Front, sloping desk and roof of a control box on a pipe cutter, 60 a year.

Measure out from the rear edges of floor and roof, and up from the floor's underside. The door closes 2 mm behind those edges, on a gasket. The side plates' inner faces are 331 mm apart, and the floor reaches out 341 mm. The wiring chassis ends 134 mm out.

- Controller, facing the standing operator: front 298 x 202 mm, body 270 x 174 mm and 55 mm deep, four M4 screws at 284 x 188 mm.
- Switch plate on the desk: 148 x 305 mm, four M4 screws at 128 x 285 mm. The switch bodies under it need 30 x 165 mm.
- Height control unit on the roof: 185 mm deep, screwed from below with four M4 at 60 x 235 mm.

The controller and switch plate are screwed on from outside. People lean on the desk with 300 N. Dust must stay out.

One folded sheet forms lip, desk, front and roof, so only the seams along the side plates and the floor's front edge face the dust. It is 1.9 mm DC01, laser cut, welded to the side plates and floor, and powder coated.

The upright front stands 198 mm out. With the controller's 55 mm behind it, 9 mm stay free to the chassis. It is 240 mm high, for a 202 mm controller. The roof's 198 mm takes the unit above.

The desk slopes at about 35° and is 177 mm long, enough for the switch plate. The side plates and the folds above and below hold it on all four edges. Its stiffness under 300 N is still to be tested.

The openings are 272 x 176 mm for the controller and 44 x 180 mm under the switch plate, both hidden once fitted. The sheet is too thin for M4 threads, so eight holes take rivet nuts. The roof has four plain holes.

As drawn, dust can still get in. The seams along the side plates and the floor's front edge are stitch-welded, with gaps between the stitches, and nothing seals the controller's rim or the switch plate. After coating, those seams must be filled with sealant from inside, and foam tape 10 mm wide and 1 mm thick laid round both openings, under the rim and the plate.

The model, in CadQuery:

```python
"""Console front."""

from itertools import pairwise
import cadquery as cq

Z = cq.Vector(0, 0, 1)
GA14 = 1.9
PL5 = 4.76
CLEAR = {3: 3.4, 4: 4.5, 5: 5.5, 6: 6.6, 8: 9, 10: 11, 12: 13.5}
RIVET_NUTS = {4: (6.1, 7.5, 4, 10), 6: (9.1, 10.5, 5, 13)}  # hole, countersunk head, thread from, to
CONSOLE_D = 198
CONSOLE_L = 335
CONSOLE_H = 372
DESK_OUT, DESK_TIP, DESK_KNEE = 343, 30, 132
CONSOLE_LINE = [(DESK_OUT, 0), (DESK_OUT, DESK_TIP), (CONSOLE_D, DESK_KNEE), (CONSOLE_D, CONSOLE_H), (0, CONSOLE_H)]
DESK = cq.Workplane(
    cq.Plane(
        origin=(CONSOLE_D, 0, DESK_KNEE),
        xDir=(DESK_OUT - CONSOLE_D, 0, DESK_TIP - DESK_KNEE),
        normal=(DESK_KNEE - DESK_TIP, 0, DESK_OUT - CONSOLE_D),
    )
)
STOP_SPOT, TOGGLE_SPOTS = (50, 80), [(50, 135), (50, 215)]  # one toggle works the hold-down, the other resets the drives
DESK_SCREWS = [(s, y) for s in (22, 150) for y in (25, CONSOLE_L - 25)]
DESK_WINDOW = (44, 180)
SCREEN = cq.Workplane("YZ", origin=(CONSOLE_D, CONSOLE_L / 2, 248))
CONTROLLER_BODY = (270, 174)
CONTROLLER_HOLES = (284, 188)
HEIGHT_UNIT_HOLES = [(x, y) for x in (40, 100) for y in (50, 285)]


def bend_radius(thickness):
    return thickness if thickness < PL5 else 1.5 * thickness


def folded(workplane, corners, thickness, length):
    """Bent sheet, rising from the workplane: one of its faces runs through the corners, and the metal lies to their left."""
    line = [cq.Vector(x, y, 0) for x, y in corners]
    normals = [Z.cross(b - a).normalized() for a, b in pairwise(line)]
    mitres = [normals[0], *((m + n) * (1 / (1 + m.dot(n))) for m, n in pairwise(normals)), normals[-1]]
    other = [p + m * thickness for p, m in zip(line, mitres)]
    outline = [(p.x, p.y) for p in line + other[::-1]]
    sheet = workplane.polyline(outline).close().extrude(length)
    for p, q, (m, n) in zip(line[1:], other[1:], pairwise(normals)):
        outside, inside = (p, q) if m.cross(n).z > 0 else (q, p)
        for corner, radius in (
            (outside, bend_radius(thickness) + thickness),
            (inside, bend_radius(thickness)),
        ):
            spot = workplane.plane.toWorldCoords((corner.x, corner.y)).toTuple()
            sheet = sheet.edges("|Y").edges(cq.selectors.NearestToPointSelector(spot)).fillet(radius)
    return sheet


def window(wide, long):
    return cq.Sketch().rect(wide, long).vertices().fillet(4)


hole, head, _, _ = RIVET_NUTS[4]

front = folded(cq.Workplane("XZ", origin=(0, CONSOLE_L - GA14, 0)), CONSOLE_LINE, GA14, CONSOLE_L - 2 * GA14)
front = (
    front.copyWorkplane(SCREEN)
    .placeSketch(window(CONTROLLER_BODY[0] + 2, CONTROLLER_BODY[1] + 2))
    .cutBlind(-GA14)
)
front = (
    front.copyWorkplane(DESK)
    .center(STOP_SPOT[0], (STOP_SPOT[1] + TOGGLE_SPOTS[1][1]) / 2)
    .placeSketch(window(*DESK_WINDOW))  # under the desk plate
    .cutBlind(-GA14)
)
front = front.copyWorkplane(DESK).pushPoints(DESK_SCREWS).cskHole(hole, head, 90, depth=2 * GA14)
front = front.copyWorkplane(SCREEN).rarray(*CONTROLLER_HOLES, 2, 2).cskHole(hole, head, 90, depth=2 * GA14)
front = (
    front.copyWorkplane(cq.Workplane("XY", origin=(0, 0, CONSOLE_H)))
    .pushPoints(HEIGHT_UNIT_HOLES)
    .hole(CLEAR[4], depth=2 * GA14)
)

result = front
```
